Please design the plate that carries the lock on the outside of a transformer cabinet's door. The cabinet stands unfenced beside footpaths, in all weathers, and nothing that opens it may be undone from outside without a five-sided socket and a padlock key. The door is 2 mm steel sheet.

Seen from outside, and measured from the handle spindle's axis, the plate has to carry:

- the spindle, 15.94 mm in diameter, which turns 90°
- a five-sided M12 locking bolt, 50 mm above
- a guard ring round that bolt, 40 mm outside
- a padlock lug centred 92 mm below, its foot 26 mm high and reaching from 10 to 16 mm to the right
- a hardened 10 mm stop pin, 11 mm to the right and 19.05 mm below

The stop pin ends the handle's travel. It meets the latch cam 30.5 mm behind the plate's back. At an estimated 4 N m on the handle, it takes 4,000 / 22 = 182 N. Yearly need: 300.

One plate holds spindle, bolt and stop pin, because their spacing decides whether the latch works. The outline is laser-cut from stainless 304, which needs no paint where hands and padlocks would rub it off. The working holes are then finished in one jig.

The thickness is 15 mm. It gives the M12 thread 1.25 diameters, the spindle a bearing nearly as long as it is thick, and the stop pin a deep seat against its 30.5 mm overhang. The pin's hole is 9.97 mm, for a press fit.

Two M5 threads, 35 and 70 mm below the spindle, fix the plate to the door. They are blind, 9 mm deep from the back, so the screws go in from inside and 6 mm of solid steel covers them.

The plate is 44 mm wide, which leaves 2 mm on either side of the guard ring for its weld. Its length of 186 mm runs from just above the guard to 9 mm below the padlock lug.

CAD program (CadQuery, mm):

```python
"""Lock plate. Bears the spindle and the five-sided bolt."""

from math import cos, radians, sin
import cadquery as cq

PRESS = 0.03  # a dowel's hole is reamed under by this
LOCK_PLATE_T = 15
LOCK_SCREW_ZS = (-35, -70)
PADLOCK_Z = -92
SPINDLE_D = 16
LOCK_TAP_L = 9
LOCK_PLATE_W = 44
CAM_STOP_R = 22
CAM_STOP_D = 10
CAM_STOP_ANGLE = 240
DOOR_BOLT_UP = 50


def polar(r, angle):
    return r * cos(radians(angle)), r * sin(radians(angle))


plate = (
    cq.Workplane("XY")
    .center(0, (PADLOCK_Z + DOOR_BOLT_UP) / 2)
    .rect(LOCK_PLATE_W, DOOR_BOLT_UP - PADLOCK_Z + LOCK_PLATE_W)
    .extrude(LOCK_PLATE_T)
    .edges("|Z")
    .fillet(6)
)
top = cq.Workplane("XY", origin=(0, 0, LOCK_PLATE_T))
plate = (
    plate.faces(">Z")
    .workplane(origin=(0, 0, 0))
    .hole(SPINDLE_D)
    .faces(">Z")
    .workplane(origin=(0, 0, 0))
    .pushPoints([(0, DOOR_BOLT_UP)])
    .hole(12)  # M12
)

# tapped from the z = 0 face
taps = (
    cq.Workplane("XY")
    .pushPoints([(0, z) for z in LOCK_SCREW_ZS])
    .circle(2.5)
    .extrude(LOCK_TAP_L)
)
plate = plate.cut(taps)

plate = (
    plate.faces(">Z")
    .workplane(origin=(0, 0, 0))
    .pushPoints([polar(CAM_STOP_R, 180 - CAM_STOP_ANGLE)])
    .hole(CAM_STOP_D - PRESS)
)

result = plate
```
